- Running surface of a driven and steered vehicle wheel, fixed for life to a steel core.
- Finished diameter 150 mm, to match the vehicle's other wheels.
- Core, measured from the wheel's mid-plane: Ø134 and 58 wide, with a knurled land in the middle, Ø136 and 40 wide, whose sides slope over 1 mm.
- Room: the gearbox stands 33 mm to one side of the mid-plane, and a fixed tongue passes 78 mm above the axle.
- Load: 3,000 N, 500 N sideways and 69 N·m at peak, at 1.2 m/s.
- It is also turned on the spot under full load on dry concrete, and must not mark the floor.
- 400 a year, indoors at 5 to 40 °C.

Scrubbing on the spot under 300 kg wears a tyre quickly, and dark rubber tends to leave marks. Polyurethane resists both. A TPU of about 92 Shore A is moulded straight onto the core, which saves a separate pressing step.

The layer is 7 mm thick over the land and up to 7.8 mm beside it. The land's shoulders stop it walking sideways, and the knurl stops it creeping round. They are not enough by themselves: TPU doesn't stick to bare steel, and nothing keys the smooth strips, 8 mm wide, on either side of the land. The core's whole rim is therefore blasted and coated with a bonding agent for TPU before moulding. Over paint the tread would hold no better than the paint does, so the core's designer is asked to keep the rim unpainted over its full 58 mm.

At peak torque the land takes 69/0.068 = 1,015 N, nearly all of it above the patch that stands on the floor. With that patch taken as 15 mm long, the shear is 1,015/(15 × 40) = 1.7 MPa, which the TPU and a sound bond can bear.

The surface is crowned by 0.3 mm: 75 mm radius in the middle and 74.7 at the sides. The load then sits near the centre, which shortens the arm that steering must scrub against. The crown is also where the mould splits, so both halves draw off freely. The edges have a 3 mm radius, so they don't tear when the wheel turns against a floor joint. Peeling at the edges and heat in long runs at full load have to be tested.

CAD program (build123d, mm):

```python
"""Tread."""

from build123d import *

WHEEL_D, WHEEL_W, CORE_D = 150, 58, 134
TREAD_R, TREAD_CROWN = 3, 0.3
GRIP_D, GRIP_W = 136, 40  # a raised, knurled land keys the tread to the core


def chamfered(path):
    """A turned contour (diameter, z[, chamfer]) as points (radius, z). Its ends count as meeting a face."""
    points, out = [Vector(p[0] / 2, p[1]) for p in path], []
    for k, (p, given) in enumerate(zip(points, path)):
        size = given[2] if len(given) > 2 else 0
        ways = [(points[j] - p).normalized() if 0 <= j < len(points) else Vector(1 if size < 0 else -1, 0) for j in (k - 1, k + 1)]
        out += [p + way * abs(size) for way in ways] if size else [p]
    return [(p.X, p.Y) for p in out]


# The core's rim must come unpainted; it is blasted and coated with a bonding agent for TPU before moulding
CORE_RIM = [(CORE_D, -WHEEL_W / 2), (CORE_D, -GRIP_W / 2 - 1), (GRIP_D, -GRIP_W / 2), (GRIP_D, GRIP_W / 2), (CORE_D, GRIP_W / 2 + 1), (CORE_D, WHEEL_W / 2)]

r, side = WHEEL_D / 2, WHEEL_W / 2
with BuildPart() as tread:
    with BuildSketch(Plane.XZ) as half:
        Polygon((r - TREAD_CROWN, -side), (r, 0), (r - TREAD_CROWN, side), *chamfered(CORE_RIM[::-1]), align=None)
        fillet(half.vertices().group_by(Axis.X)[-2], TREAD_R)
    revolve()

result = tread.part
```
